- Holds two converging wings together at a walking figure's tail, and keeps an eraser down between them.
- Datum: the middle plane, and the floor of the wings' slots.
- At this station the wings are 2.5 mm thick, centred 6.55 mm either side of the middle, and slant inwards 11.5° towards the rear. Across this part's thickness they reach 8.08 mm out.
- Each wing runs from 12 mm below the datum to 8 mm above. A slot 2.96 mm wide is open from the datum upwards.
- The eraser is at most 11 mm thick here, and its top passes 7.1 mm above the datum.
- A rubber band over the top holds this part down.
- Load: the eraser's 19 g when the figure is knocked, and a finger that starts the walk.
- No glue. 200 a year.

The wings tend to spring apart and the eraser to lift, and one plate dropped in from above can stop both. It is laser-cut from 2.5 mm linden plywood, 34 mm wide and 27 mm high.

It fills the wings' slots down to the datum. Outside them, two jaws reach down past the wings' lower edges. The jaws start 8.03 mm from the middle where the wings reach 8.08 mm, so they pinch the wings closed.

Between the wings, an opening 11 mm wide fits over the eraser. Its roof is 6.86 mm above the datum, 0.25 mm lower than the eraser's top, and that squeeze stops the eraser from rattling.

The crown rises to 12 mm, which leaves about 5 mm of wood over the opening. The band bears on the crown to either side of the opening. The corners are rounded where the plate is started over the wings.

The model, in CadQuery:

```python
"""Tail yoke."""

import math
import cadquery as cq

PLY = 2.5  # linden (shina) craft plywood, a special order; set it to each batch of sheet
GRIP = 0.1  # the space between the jaws is this much narrower than the wings are across
LEAD_IN = 0.3  # radius of the corners that go first over the wings and the eraser
COUNTER_WIDTH = 20
COUNTER_THICK = 11
WING_SPLAY = 11.5
WING_Y = 33.2
TAIL_S, TAIL_HALF, TAIL_TOP, TAIL_BOTTOM = 131, 17, 8, -15
TAIL_ROOT_BOTTOM = -12
YOKE_V = 0
YOKE_CROWN = 12
COUNTER_S, COUNTER_V, COUNTER_DIP = 109, -6.5, 9  # its middle and its slant, which set the balance
PINCH = 0.25


def sin(angle):
    return math.sin(math.radians(angle))


def cos(angle):
    return math.cos(math.radians(angle))


SLANT = PLY * sin(WING_SPLAY) / cos(WING_SPLAY)
SNUG = PLY / cos(WING_SPLAY) + SLANT


def under_counterweight(s, depth=0):
    """How high at s a line lies that runs depth below the counterweight."""
    return COUNTER_V + ((s - COUNTER_S) * sin(COUNTER_DIP) - COUNTER_WIDTH / 2 - depth) / cos(COUNTER_DIP)


def wing_u(s):
    return s / cos(WING_SPLAY)


def wing_y(s):
    return WING_Y - wing_u(s) * sin(WING_SPLAY)


def plate(corners):
    """A plate through the corners, rounded where they give a radius."""
    body = cq.Workplane("XY").polyline([corner[:2] for corner in corners]).close().extrude(PLY / 2, both=True)
    for x, y, radius in (corner for corner in corners if len(corner) == 3):
        body = body.edges("|Z").edges(cq.selectors.NearestToPointSelector((x, y, 0))).fillet(radius)
    return body


def both_sides(half):
    """The corners of a right half, and then their mirror image."""
    return half + [(-corner[0], *corner[1:]) for corner in reversed(half) if corner[0]]


# It is halved into both wings, keeps them closed, and presses the eraser down
jaw, side = wing_y(TAIL_S) + (SNUG - GRIP) / 2, COUNTER_THICK / 2
roof = under_counterweight(TAIL_S, -COUNTER_WIDTH) - PINCH
right = [(side, roof, 1), (side, YOKE_V, LEAD_IN), (jaw, YOKE_V), (jaw, TAIL_ROOT_BOTTOM, LEAD_IN),
         (jaw + PLY, TAIL_ROOT_BOTTOM, 1.5), (jaw + 2 * PLY, TAIL_BOTTOM, 2), (TAIL_HALF, TAIL_BOTTOM, 2), (TAIL_HALF, TAIL_TOP, 3),
         (jaw + PLY, YOKE_CROWN, 4)]

result = plate(both_sides(right))
```
